If the tilt axis of a camera head overruns, this piece on its shaft must hit a buffer. It also trips two inductive limit switches on the way.

Datum: the end face of the brake hub (Ø66), on the shaft's axis. The shaft is Ø49.92 and ends in a shoulder at +4.5; beyond that a Ø58 washer and nut clamp the stack. A key 14 wide, its top 27 mm from the axis, runs to +5.5 and points at 0° with the head level.

The buffers are Ø22, centred at radius 82, at -55° and +100°, from -1.2 to +7.8. Contact should come about 4° beyond -40° and +85°. The switches face up at -1.2, between radius 52 and 72, centred at -46.5° and +91.5°, and sense steel within 2.5 mm.

Reckon with 1.2 kN at the buffer. The space is dry. We build 60 a year.

A flat piece does all of this, so it is laser cut from 6.35 mm S355 and zinc plated. Steel is needed anyway, because the inductive switches must see it. The thickness carries the washer 1.85 mm past the shaft's shoulder, so the nut clamps the arm and not the shaft.

The finger is 8 mm wide at radius 82 and widens by 10° on each flank toward a Ø70 hub. It touches a buffer 10.8° before the buffer's centre, which is about 4° beyond each end of the range. At the hub it is 24.6 mm wide, and 1.2 kN on a lever of 47 mm gives 88 MPa.

The finger stands over the keyway, where the hub alone would be thinnest. The key presses on 5.5 x 2.8 mm with about 3.8 kN, or 250 MPa, below the steel's yield of 355.

The keyway is 14.3 mm wide, 0.3 mm more than the key. A laser holds about 0.2 mm either way and the zinc narrows the slot a little more, so with a keyway of 14.0 mm many arms would not go over the key. The play turns the arm by only about 0.3° either way.

The part in FreeCAD (millimetres):

```python
"""Stop arm."""

import math
import FreeCAD as App
import Part
from FreeCAD import Vector

LASER_PLAY = 0.4
PLATE = 6.35
KEY_W = 14
KEY_PLAY = 0.3  # on the keyway's width, for the laser's tolerance and the zinc
KEYWAY_RISE = 2.2
END_D = 50
STOP_HUB_D = 70
STOP_R = 82
STOP_FINGER, FINGER_TAPER = 8, 10  # its width at the radius of the buffers' centres, and the angle of each flank


def keyed_bore(d):
    width = KEY_W + KEY_PLAY
    bore = Part.makeCylinder(d / 2, PLATE)
    keyway = Part.makeBox(d / 2 + KEYWAY_RISE, width, PLATE, Vector(0, -width / 2, 0))
    return bore.fuse(keyway).removeSplitter()


def upright_edges(shape):
    return [e for e in shape.Edges if e.BoundBox.ZLength > PLATE / 2]


flank = [(r, STOP_FINGER / 2 + (STOP_R - r) * math.tan(math.radians(FINGER_TAPER))) for r in (0, STOP_R + STOP_FINGER / 2)]
points = [Vector(r, -half, 0) for r, half in flank] + [Vector(r, half, 0) for r, half in flank[::-1]]
finger = Part.Face(Part.makePolygon(points + points[:1])).extrude(Vector(0, 0, PLATE))

arm = Part.makeCylinder(STOP_HUB_D / 2, PLATE).fuse(finger).removeSplitter()
arm = arm.makeFillet(2 * STOP_FINGER, [e for e in upright_edges(arm) if e.CenterOfMass.x < STOP_R])
arm = arm.makeFillet(STOP_FINGER / 4, [e for e in upright_edges(arm) if e.CenterOfMass.x > STOP_R])
arm = arm.cut(keyed_bore(END_D + LASER_PLAY))

result = arm
Part.show(result)
```
